A motor-driven slide has a U-shaped bed. This part closes the bed's rear end, carries one end of the ball screw, holds the motor and stops the carriage. Heights are from the bed's underside.

- Bed: 174 mm wide, 38 high, with M6 threads 72 mm either side of the middle, 11 and 23 mm up.
- Screw axis: in the middle, 24 mm up. It runs in a ball bearing 8 × 22 × 7 on the bed's side.
- Motor, outside and in line: 40 mm body, 18 mm boss, four M3 threads on a 32 mm circle.
- Thrust toward the motor: 680 N at peak.
- The carriage's bearing blocks start 42 mm up and must strike this part. The plate above them passes 54 mm up.
- Two are needed a year.

The stop sets the height. At 46 mm the plate overlaps the blocks by 4 mm and leaves 8 mm under the carriage. It is as wide as the bed and 12 mm thick, milled from aluminium bar.

The bearing is pressed into a seat 7 mm deep from the bed's side. The remaining 5 mm, bored to 18.1 mm, does two jobs: its shoulder takes the screw's thrust, and its bore centres the motor's boss. Bearing and motor therefore share one axis.

The motor's M3 screws go in from the bed's side, with their heads sunk 3 mm, so they must be fitted before the plate goes on. Four M6 screws, sunk 6 mm from outside, hold it to the bed.

The model, in build123d:

```python
"""Rear bed end."""

import math
from build123d import *

CLEAR = {3: 3.4, 4: 4.5, 5: 5.5, 6: 6.6, 8: 9, 10: 11}  # ISO 273, medium
COUNTERBORE = {3: 6.5, 4: 8, 5: 10, 6: 11, 8: 14, 10: 18}
BEARINGS = {"608": (8, 22, 7), "6004": (20, 42, 12), "6006": (30, 55, 13), "6204": (20, 47, 14), "NKI15": (15, 27, 16), "6805": (25, 37, 7), "6807": (35, 47, 7)}  # bore, outside, width
RING_FIT = 0.01  # the interference of a bearing's ring: k5 on the shaft, N7 in the seat
SEATS = {size: (bore + RING_FIT, outside - RING_FIT, width) for size, (bore, outside, width) in BEARINGS.items()}
LEAD_IN = 0.5
TRIM_MOTOR = (40, 125, 18, 32, 3, 14, 0)
BED_HALF = 87
BED_EDGE_R = 8
BED_END_T = 12
BED_END_H = 46
BED_END_SCREW_X = 72
BED_END_SCREW_ZS = (11, 23)
TRIM_AXIS = 24
UP = (0, 0, 1)
DOWN = (0, 0, -1)
PX = (1, 0, 0)
PY = (0, 1, 0)
BELOW = (Align.CENTER, Align.CENTER, Align.MAX)
CUT = Mode.SUBTRACT
BOTH = (-1, 1)
sin, cos, tan = (lambda a, f=f: f(math.radians(a)) for f in (math.sin, math.cos, math.tan))


def at(x=0, y=0, z=0, way=UP, x_dir=None):
    """A place whose z points along `way`."""
    return Plane((x, y, z), x_dir=x_dir or (PX if abs(way[0]) < 0.5 else PY), z_dir=way).location


def on(points, z, way=UP):
    return [at(x, y, z, way) for x, y in points]


def polar(r, angle):
    return r * cos(angle), r * sin(angle)


def ring(circle, n, start=0):
    return [polar(circle / 2, start + 360 * k / n) for k in range(n)]


def outline(*points):
    """A face through (x, y) points; a third number chamfers that corner, or rounds it if it is negative."""
    flat = [p[:2] for p in points]
    turn = sum(a[0] * b[1] - b[0] * a[1] for a, b in zip(flat, flat[1:] + flat[:1]))
    face = Face(Wire.make_polygon(flat if turn > 0 else flat[::-1]))
    for x, y, size in (p for p in points if len(p) == 3):
        corner = [face.vertices().sort_by_distance((x, y, 0))[0]]
        face = face.chamfer_2d(size, size, corner) if size > 0 else face.fillet_2d(-size, corner)
    return face


def holes(places, d, depth):
    with Locations(*places):
        Cylinder(d / 2, depth, align=BELOW, mode=CUT)


def seat(places, d, depth, lead=LEAD_IN):
    """A bore that something slides or is pressed into, with its lead-in."""
    holes(places, d, depth)
    with Locations(*places):
        Cone(d / 2 - lead, d / 2 + lead, 2 * lead, align=BELOW, mode=CUT)


def counterbored(places, m, depth, sink):
    holes(places, CLEAR[m], depth)
    holes(places, COUNTERBORE[m], sink)


BED_END_SCREWS = [(i * BED_END_SCREW_X, z) for i in BOTH for z in BED_END_SCREW_ZS]


def bed_end():
    """Closes the bed, stops the carriage and carries a bearing of the trim screw; z points off the bed."""
    _, outside, width = SEATS["608"]
    extrude(outline((-BED_HALF, 0, -BED_EDGE_R), (BED_HALF, 0, -BED_EDGE_R), (BED_HALF, BED_END_H, -BED_EDGE_R), (-BED_HALF, BED_END_H, -BED_EDGE_R)), BED_END_T, UP)
    seat([at(0, TRIM_AXIS, 0, DOWN)], outside, width)
    counterbored(on(BED_END_SCREWS, BED_END_T), 6, BED_END_T, 6)


with BuildPart() as end:
    bed_end()
    holes([at(0, TRIM_AXIS, BED_END_T)], TRIM_MOTOR[2] + 0.1, BED_END_T)
    counterbored(on([(x, TRIM_AXIS + y) for x, y in ring(TRIM_MOTOR[3], 4, 45)], 0, DOWN), 3, BED_END_T, 3)

result = end.part
```
